- The clear front of an underwater lamp for 300 m, where the sea presses with 3.0 MPa.
- Datum: the lamp body's flat seat, a shoulder with a 17 mm opening. Distances run toward the sea.
- The body's bore is 20 mm and plain from the seat to 4.6 mm. From there it widens to 20.8 mm at 5.7 mm, where a snap ring's groove begins.
- The seal is an O-ring of 17 mm bore and 1.5 mm cord, in the plain bore.
- An LED unit stands 0.5 mm behind the seat. It dims itself from 55 °C.
- In air, only the snap ring keeps the window in.
- 200 a year.

The sea pushes this window onto its seat, so thickness and support are what count. It is a flat disc of acrylic, turned from cast rod and polished, 19.9 mm across. It fills the 5.7 mm between seat and snap ring, so that it can barely move in air.

Taken as a plate supported only at its rim, it sees 1.26 × 3.0 × 10² / 5.7² = 12 MPa. That is low for acrylic. It bows by about 0.03 mm, and the LEDs are 0.5 mm away. On the narrow seat the pressure is 11 MPa.

The O-ring sits in a groove round the edge, where it needs no clamping force. The groove is 2 mm wide, from 2.5 to 4.5 mm, just inside the plain part of the bore. Its floor is 17.6 mm across, which stretches the ring slightly and squeezes the cord by 20 %. That leaves 2.5 mm of solid edge on the seat's side, where the load goes.

CAD program (CadQuery, mm):

```python
"""Lamp window."""

import cadquery as cq

LAMP_WINDOW_T = 5.7
LAMP_RING_UP = 3.5

window = cq.Workplane("XY").circle(9.95).extrude(LAMP_WINDOW_T)

# ring groove
groove = (
    cq.Workplane("XY")
    .workplane(offset=LAMP_RING_UP - 2 / 2)
    .circle(9.95 + 1)
    .circle(8.8)
    .extrude(2)
)

result = window.cut(groove)
```
